Along the axis of a robot's first joint, a slim post carries an encoder magnet and a loose ring connector; six are needed a year. Heights are from the robot's spine. The ring magnet, 4 mm outside, 1.5 mm bore and 2 mm thick, must have its lower face at −17.1 mm. The connector is 11.1 mm outside; its web, with a 3 mm bore, lies from −15.0 to −11.9 mm and must turn freely with slight float. The post is held from above in a 10 mm bore that runs from 6.35 mm to the outside at about 25 mm. Four strands of wiring of about 1.1 mm wind round it and leave by a 6 mm side hole centred at 14 mm. Loads are slight, but the magnet's field mustn't be disturbed, and the post must come out for repair.

The field rules out magnetic steel, so the post is 7075-T6, turned from its tip in short lengths because it is slender.

A 1.48 mm spigot centres the magnet. Above it, a 2.5 mm journal runs from −15.1 to −11.8 mm. It lets the connector float by 0.25 mm sideways and 0.2 mm endways, and the magnet keeps the connector on.

The shank is 3.8 mm, then widens to 5 mm. In the 10 mm bore that leaves 2.5 mm all round, enough for the wires to reach the side hole.

A head of 9.97 mm, from 18.8 to 24.8 mm, starts 1.8 mm above that hole. It leaves 0.03 mm for the bond, which over its 5.7 mm of full width lets the post lean by 0.3°. At the magnet, 38 mm below, that is 0.2 mm, most of the connector's float, so a jig must hold the journal on the joint's axis until the bond has set. An M3 thread in its top takes a screw to pull the post by. The connector can't follow through the 10 mm bore, so the magnet and then the connector must first be taken off the tip. On the head's 180 mm² a strong retaining compound, at 25 MPa, would hold with 4.5 kN, and an M3 screw of class 8.8 yields at 3.2 kN. So the bond must be a compound for joints that are taken apart, of 10 MPa at most, which lets go at 1.8 kN.

The part in CadQuery (millimetres):

```python
"""Head stalk."""

import math
import cadquery as cq

ARM_FACE = 6.35
SCREWS = {1.6: (0.35, 1.25, 1.8, 3, 1.6, 1.5), 2: (0.4, 1.6, 2.2, 3.8, 2, 1.5), 2.5: (0.45, 2.05, 2.7, 4.5, 2.5, 2), 3: (0.5, 2.5, 3.2, 5.5, 3, 2.5)}
DRILL_POINT = 140
CHIP_ROOM = 3  # pitches of drilled hole under a thread
BOND_GAP = 0.03
LEAD_IN = 0.3
STALK_D, STALK_JOURNAL, STALK_SPIGOT = 4, 2.5, 1.48  # the connector floats by 0.25 on the journal, and only its pins locate it
MAGNET, MAGNET_FOOT, JOURNAL_END = (4, 1.5, 2), -17.1, -11.8
HEAD_STALK_BORE, HEAD_FLANGE, HEAD_STALK_TOP, HEAD_SHANK_D, HEAD_PULL_TAP = 10, 6, 24.8, 5, 3


def turned(outline):
    """A body of revolution from (radius, place along the axis) corners."""
    return cq.Workplane("XZ").polyline(outline).close().revolve(360, (0, 0, 0), (0, 1, 0))


def point_length(d):
    return d / 2 / math.tan(math.radians(DRILL_POINT / 2))


def drilled_depth(size, depth):
    return depth + CHIP_ROOM * SCREWS[size][0]


def tapped_hole(size, depth):
    """A blind thread down from z = 0, over its tap drill's hole."""
    drill, drilled = SCREWS[size][1], drilled_depth(size, depth)
    return turned([(0, 0), (size / 2, 0), (size / 2, -depth), (drill / 2, -depth), (drill / 2, -drilled), (0, -drilled - point_length(drill))])


def stud(outline):
    return turned([(0, outline[0][1]), *outline, (0, outline[-1][1])])


STALK_TIP = [(STALK_SPIGOT / 2, MAGNET_FOOT), (STALK_SPIGOT / 2, MAGNET_FOOT + MAGNET[2]), (STALK_JOURNAL / 2, MAGNET_FOOT + MAGNET[2]), (STALK_JOURNAL / 2, JOURNAL_END)]
SHANK_D = STALK_D - 0.2
HEAD_STALK_OUTLINE = [*STALK_TIP, (SHANK_D / 2, JOURNAL_END), (SHANK_D / 2, ARM_FACE), (HEAD_SHANK_D / 2, ARM_FACE + 2), (HEAD_SHANK_D / 2, HEAD_STALK_TOP - HEAD_FLANGE),
                      ((HEAD_STALK_BORE - BOND_GAP) / 2 - LEAD_IN, HEAD_STALK_TOP - HEAD_FLANGE), ((HEAD_STALK_BORE - BOND_GAP) / 2, HEAD_STALK_TOP - HEAD_FLANGE + LEAD_IN), ((HEAD_STALK_BORE - BOND_GAP) / 2, HEAD_STALK_TOP)]

result = stud(HEAD_STALK_OUTLINE).cut(
    tapped_hole(3, HEAD_PULL_TAP).translate((0, 0, HEAD_STALK_TOP))  # a thread to pull it by
)
```
